An aircraft hangs from a cross shaft that swivels in two spherical bearings. Each bearing needs a seat in a 5 mm aluminium plate; 40 seats a year.

Measure outward from the plate's inner face. The bearing's outer ring is 55 mm in diameter and lies from 0 to 20. Its inner ring is 47 mm at most and sticks out 2.5 further at each end. The bearing goes in from outside and must not slip through inward. The plate has a 66.3 mm hole and four 6.6 mm holes on an 84 circle, for M6 screws put in from outside.

On the inner side a sensor begins 50 mm from the shaft's axis. From 14 mm in, it reaches closer, to a ring on the shaft that begins 16 mm in from the plate.

Worst load is 8.1 kN across the shaft, at 4 g with the shaft's drive pushing. The shaft turns 15 degrees each way, slowly.

The plate is 5 mm thick and the bearing 20 wide, so the plate alone would hold a quarter of it. A flanged bush gives the full width. It is round, so I turn it from 6061-T6.

The spigot is 66 mm and passes out through the plate; the flange stays inside. The load goes from spigot to plate by contact, 8,100 / (66 x 5) = 25 MPa, and the screws only clamp. The bearing's middle lies 7.5 mm outside the plate's, so the load also tips the bush with 61 N m. A flange of 98 mm, 10 thick, resists that and stays 1 mm clear of the sensor.

The seat is 55 mm and 21 deep, with a 5.5 mm wall. It ends at a shoulder with a 48 mm bore, which stops the outer ring but clears the inner one. Four M6 threads run through the flange. Spigot and seat are turned in one chucking, so they share an axis.

The model, in build123d:

```python
"""Hang housing. z points outward from the flange's free face; the plate's inner face lies at z = 10."""

import math
from build123d import *

HANG_HOUSING = [(98, 10), (66, 31)], [(48, 10), (55, 31)]
LEAD_IN = 0.5
HOUSING_CIRCLE = 84


def cos(degrees):
    return math.cos(math.radians(degrees))


def sin(degrees):
    return math.sin(math.radians(degrees))


def bolt_circle(diameter, count, start=0):
    return [(diameter / 2 * cos(start + 360 * k / count), diameter / 2 * sin(start + 360 * k / count)) for k in range(count)]


def rounded(points, radius):
    """A polygon with round corners; a third number is that corner's own radius."""
    with BuildSketch() as sketch:
        area = sum(a[0] * b[1] - a[1] * b[0] for a, b in zip(points, [*points[1:], points[0]]))
        Polygon(*[p[:2] for p in points[::1 if area > 0 else -1]], align=None)
        for point in points:
            if size := (point[2] if len(point) > 2 else radius):
                fillet(sketch.vertices().sort_by_distance(point[:2])[0], size)
    return sketch.sketch.face()


def revolved(points, radius=0):
    with BuildPart() as part:
        with BuildSketch(Plane.XZ):
            add(rounded(points, radius))
        revolve(axis=Axis.Z)
    return part.part


def stepped(steps, sign=1):
    """Radius and z along turned steps (sign -1: a bore), with a lead-in on each edge that is met from an end."""
    sizes, points, start = [sign * d for d, _ in steps], [], 0
    for k, (d, end) in enumerate(steps):
        first, last = (sizes[k] > max(others, default=-math.inf) + 2 * LEAD_IN for others in (sizes[:k], sizes[k + 1:]))
        points += [(d / 2 - sign * LEAD_IN, start), (d / 2, start + LEAD_IN)] if first else [(d / 2, start)]
        points += [(d / 2, end - LEAD_IN), (d / 2 - sign * LEAD_IN, end)] if last else [(d / 2, end)]
        start = end
    return points


def turned(sizes):
    outside, inside = sizes
    length, bore = outside[-1][1], stepped(inside, -1)
    if not inside or inside[-1][1] < length:
        bore = [*bore[:-2], (inside[-1][0] / 2, inside[-1][1]), (0, inside[-1][1]), (0, length)] if inside else [(0, 0), (0, length)]
    return revolved(stepped(outside) + bore[::-1])


with BuildPart() as part:
    add(turned(HANG_HOUSING))
    with Locations(*bolt_circle(HOUSING_CIRCLE, 4, 45)):
        Hole(6 / 2)

result = part.part
```
